A bell crank turns a servo rod's level pull into the up-and-down movement of a ring round a rotor shaft. Datum: the middle of its pivot axis. x lies along the pivot, -y points to the rotor, z is up.

- It turns on two fixed bushes on the pivot axis, 3.97 mm across, from x = ±7.4 to ±13.6. Between them stands an upright with a boss 7 mm across.
- The ring is 14 mm across, centred at y = -20. Its two pins are 2.6 mm in diameter, lie along x and end at ±11.
- The ring moves straight up and down by 3.2 mm each way. The lever may not push it sideways.
- The rod's ball is centred at x = -19, z = -18. Its M2 stud has its shoulder 5.6 mm from the ball's centre and a 4 mm thread.
- 25 N at the ring, 28 N at the rod.
- Total slack at the ring's pins under 0.1 mm. Needed: 3,000 a year.

The lever must straddle the upright and the ring, so it is a fork: two cheeks from 7.6 to 10.6 mm off the middle, joined behind the pivot by a 2.8 mm bridge. That clears the ring by 0.6 mm each side. I mould it in PA6-GF30 for stiffness and ream both 4 mm pivot bores in line.

The lever's end moves on an arc while the ring moves straight. The cheeks therefore end in open slots, 2.64 mm high, in which the 2.6 mm pins slide. The 0.03 mm at the bushes becomes about 0.045 mm at the pins, because the rod's pull moves the pivot too, so the slack stays near 0.085 mm. The slot's lips are 1.6 mm thick and carry 12.5 N each, at most 25 MPa.

The rod's arm hangs from the -x cheek only. It is about 4 × 6.2 mm, deeper in the direction of the pull, and 28 N bends it to about 17 MPa. A 1.6 mm hole, right through the 3.7 mm left there, lets the ball's M2 stud form its own thread.

CAD program (FreeCAD, mm):

```python
"""Left-hand pitch lever."""

import math

import FreeCAD as App
import Part
from FreeCAD import Vector

DRAFT = 1
LINK_PLAY = 0.04
PILOT_2 = 1.6
RING_PIN_D = 2.6
LEVER_OUT, LEVER_IN, LEVER_HUB_R, LEVER_CHEEK, LEVER_HALF, LEVER_H = 20, 18, 3.6, (7.6, 10.6), 13.4, 5.8
LEVER_BORE = 4


def hole(piece, at, along, d, depth):
    """Takes a round hole out of the piece that is being built."""
    return piece.cut(Part.makeCylinder(d / 2, depth, at, along))


def rounded_rectangle(x, z, width, height, r):
    """Wire of a rounded rectangle centred on (x, 0), at height z."""
    a, b = width / 2, height / 2
    k = r * (1 - math.sqrt(0.5))
    edges = []
    for sx, sy in ((1, 1), (-1, -1)):
        edges += [
            Part.LineSegment(Vector(x + sx * a, -sy * (b - r), z), Vector(x + sx * a, sy * (b - r), z)).toShape(),
            Part.Arc(Vector(x + sx * a, sy * (b - r), z),
                     Vector(x + sx * (a - k), sy * (b - k), z),
                     Vector(x + sx * (a - r), sy * b, z)).toShape(),
            Part.LineSegment(Vector(x + sx * (a - r), sy * b, z), Vector(x - sx * (a - r), sy * b, z)).toShape(),
            Part.Arc(Vector(x - sx * (a - r), sy * b, z),
                     Vector(x - sx * (a - k), sy * (b - k), z),
                     Vector(x - sx * a, sy * (b - r), z)).toShape(),
        ]
    return Part.Wire(edges)


LEVER_SLOT_W, LEVER_SLOT_END, LEVER_BALL_DEPTH = RING_PIN_D + LINK_PLAY, LEVER_OUT - 2.5, 5
side = -1
bore = LEVER_BORE

inner, outer = LEVER_CHEEK
plan = [(-outer, -LEVER_OUT - 3), (-inner, -LEVER_OUT - 3), (-inner, 4.6), (inner, 4.6), (inner, -LEVER_OUT - 3), (outer, -LEVER_OUT - 3), (outer, 7.4), (-outer, 7.4)]
plan = Part.makePolygon([Vector(x, y, -LEVER_H / 2) for x, y in plan + plan[:1]])
lever = Part.Face(plan).extrude(Vector(0, 0, LEVER_H))
corners = [e for e in lever.Edges if e.CenterOfMass.y > 7.4 - 0.01 and abs(e.CenterOfMass.z) < 0.01]
lever = lever.makeFillet(2.5, corners)

hubs = [Part.makeCylinder(LEVER_HUB_R, LEVER_HALF - inner, Vector(way * inner, 0, 0), Vector(way, 0, 0))
        for way in (1, -1)]

arm_x, arm_length = side * (LEVER_HALF - 1.8), LEVER_IN + 2.8
inset = arm_length * math.tan(math.radians(DRAFT))
arm = Part.makeLoft([
    rounded_rectangle(arm_x, 0, 4.4, 6.2, 0.8),
    rounded_rectangle(arm_x, -arm_length, 4.4 - 2 * inset, 6.2 - 2 * inset, 0.8 - inset),
], True, True)
arm = arm.common(Part.makeBox(2 * LEVER_HALF, 20, 40, Vector(-LEVER_HALF, -10, -30)))

lever = lever.multiFuse(hubs + [arm]).removeSplitter()

lever = hole(lever, Vector(-LEVER_HALF, 0, 0), Vector(1, 0, 0), bore, 2 * LEVER_HALF)

# Slot, open at the end of the cheeks
r = LEVER_SLOT_W / 2
y_open, y_round = -LEVER_SLOT_END - 10, -LEVER_SLOT_END - r
p1 = Vector(-LEVER_HALF, y_open, -r)
p2 = Vector(-LEVER_HALF, y_round, -r)
p3 = Vector(-LEVER_HALF, y_round, r)
p4 = Vector(-LEVER_HALF, y_open, r)
slot = Part.Wire([
    Part.LineSegment(p1, p2).toShape(),
    Part.Arc(p2, Vector(-LEVER_HALF, -LEVER_SLOT_END, 0), p3).toShape(),
    Part.LineSegment(p3, p4).toShape(),
    Part.LineSegment(p4, p1).toShape(),
])
lever = lever.cut(Part.Face(slot).extrude(Vector(2 * LEVER_HALF, 0, 0)))

lever = hole(lever, Vector(side * LEVER_HALF, 0, -LEVER_IN), Vector(-side, 0, 0), PILOT_2, LEVER_BALL_DEPTH)

result = lever.removeSplitter()
Part.show(result)
```
